This is the end of a cable lug that passes 250 A from an 18.5 mm aluminium barrel into a contact pin at a right angle to it. From the face where it joins the barrel, the pin's axis lies at 16 mm; the pin has an M8 thread, 12 mm long with its relief, a pilot that tapers from 6.4 to 3.6 mm, and a 14 mm shoulder that must seat flat. The lug is pushed up a 19.5 mm rubber bore into a pocket that is 18.1 mm across and 11.6 mm between flats, and ends at 25 mm. The fitter can't see which way round it goes, and 30,000 are needed a year.

Copper ETP gives the pin a firm thread and a seat that tins well. The blank is turned to 18.5 mm, like the barrel, and inertia-welded to it over the full 269 mm². Flats and thread are cut only after welding, so they come out true to the finished lug.

The flats are 12 mm apart, 0.4 mm tight in the pocket, and start 6 mm from the weld. They are 14.1 mm wide, just enough for the pin's 14 mm shoulder. Beside the thread 109 mm² of copper remains, or 2.3 A/mm² at 250 A.

The M8 hole goes right through, with a 9 mm countersink in both flats, so the pilot finds it whichever way round the lug arrives. The countersink leaves 90 mm² under the shoulder, 2.8 A/mm². A 1 mm chamfer leads the head up the bore.

The part in CadQuery (millimetres):

```python
"""Lug head."""

import cadquery as cq

LUG_D = 18.5
LUG_FLATS, LUG_HEAD_L, LUG_HOLE_Z, LUG_FLAT_Z, LUG_CHAMFER, LUG_SINK_D = 12, 25, 16, 6, 1, 9
THREAD_D = 8

flats = (
    cq.Workplane("XY", origin=(0, 0, LUG_FLAT_Z))
    .rarray(LUG_FLATS + LUG_D, 1, 2, 1)
    .rect(LUG_D, LUG_D)
    .extrude(LUG_HEAD_L)
)

head = (
    cq.Workplane("XY")
    .circle(LUG_D / 2)
    .extrude(LUG_HEAD_L)
    .faces(">Z")
    .edges()
    .chamfer(LUG_CHAMFER)
    .cut(flats)
)
for plane, side in (("YZ", 1), ("ZY", -1)):
    head = head.copyWorkplane(
        cq.Workplane(plane, origin=(side * LUG_FLATS / 2, 0, LUG_HOLE_Z))
    ).cskHole(THREAD_D, LUG_SINK_D, 90)

result = head
```
